A motorized base has an 800 mm square steel deck plate with 30 mm corner radii, and its front and part of both sides need a closed wall. Under the plate's edge runs a rebate 10.5 mm wide, which leaves a 6 mm lip; the wall must reach 90 mm below the deck's top. Seen from the front and measured back from the front face, it meets the rear wall at 150 mm on the left side and ends at the drive well, 590 mm back, on the right. Solid steel ballast stands 11 mm inside the deck's outline along the lower 40 mm. The loaded base weighs 650 kg and may hit a door post at 2.8 km/h, about 200 J. Hands reach under the lower edge. Thirty are needed a year.

The wall has to follow two rounded corners, survive knocks and join a steel deck, so I make it from one strip of S235 and weld it in the rebate. The strip is 10 mm thick. That fills the 10.5 mm rebate and leaves 1 mm to the ballast, so a hard knock on the lower half closes the gap and is then backed by solid steel.

Its height is 90 - 6 = 84 mm. The flat blank, about 1.5 m long, is laser-cut and bent twice on the brake, with 20 mm inside radius, twice the thickness. One piece round both corners leaves only one upright seam with the rear wall, on a straight side where it is easy to weld and grind. The lower edges and the free end at the well are broken 0.3 mm for hands.

The model, in OpenSCAD:

```openscad
// Front skirt. The origin is at the deck's centre, level with the wall's lower edge; z points up, and the front face is at y = -400.

$fn = 96;

DECK = 800;
DECK_R = 30;
DECK_LIP = 6;
DECK_SIDE = 90;
SKIRT_T = 10;
SKIRT_H = DECK_SIDE - DECK_LIP;
SKIRT_SEAM_Y = -250;
SKIRT_END_Y = 190;
EDGE_BREAK = 0.3;
eps = 0.01;

// Rounded square whose corner arcs share the deck's corner centres
module rounded_deck(h, r1, r2) {
    c = DECK / 2 - DECK_R;
    hull()
        for (x = [-c, c], y = [-c, c])
            translate([x, y, 0])
                cylinder(h = h, r1 = r1, r2 = r2);
}

module skirt_band() {
    inner_r = DECK_R - SKIRT_T;
    difference() {
        hull() {
            rounded_deck(EDGE_BREAK, DECK_R - EDGE_BREAK, DECK_R);
            translate([0, 0, EDGE_BREAK])
                rounded_deck(SKIRT_H - EDGE_BREAK, DECK_R, DECK_R);
        }
        translate([0, 0, -eps])
            rounded_deck(SKIRT_H + 2 * eps, inner_r, inner_r);
        // broken lower inside edge
        translate([0, 0, -eps])
            rounded_deck(EDGE_BREAK + eps, inner_r + EDGE_BREAK + eps, inner_r);
    }
}

// Everything in front of the seam, with the lower edge broken
module front_of_seam() {
    rotate([90, 0, 90])
        linear_extrude(2 * DECK, center = true)
            polygon([
                [-DECK, -eps],
                [SKIRT_SEAM_Y - EDGE_BREAK - eps, -eps],
                [SKIRT_SEAM_Y, EDGE_BREAK],
                [SKIRT_SEAM_Y, SKIRT_H + 1],
                [-DECK, SKIRT_H + 1]
            ]);
}

// Right wall back to its end, with the lower and upright end edges broken
module right_wall() {
    b = EDGE_BREAK;
    start_y = SKIRT_SEAM_Y - SKIRT_T;
    length = SKIRT_END_Y - start_y;
    translate([DECK / 2 - SKIRT_T, start_y, 0])
        hull() {
            translate([0, 0, b])
                cube([SKIRT_T, length - b, SKIRT_H - b]);
            translate([b, 0, 0])
                cube([SKIRT_T - 2 * b, length - b, SKIRT_H]);
            translate([b, 0, b])
                cube([SKIRT_T - 2 * b, length, SKIRT_H - b]);
        }
}

union() {
    intersection() {
        skirt_band();
        front_of_seam();
    }
    right_wall();
}
```
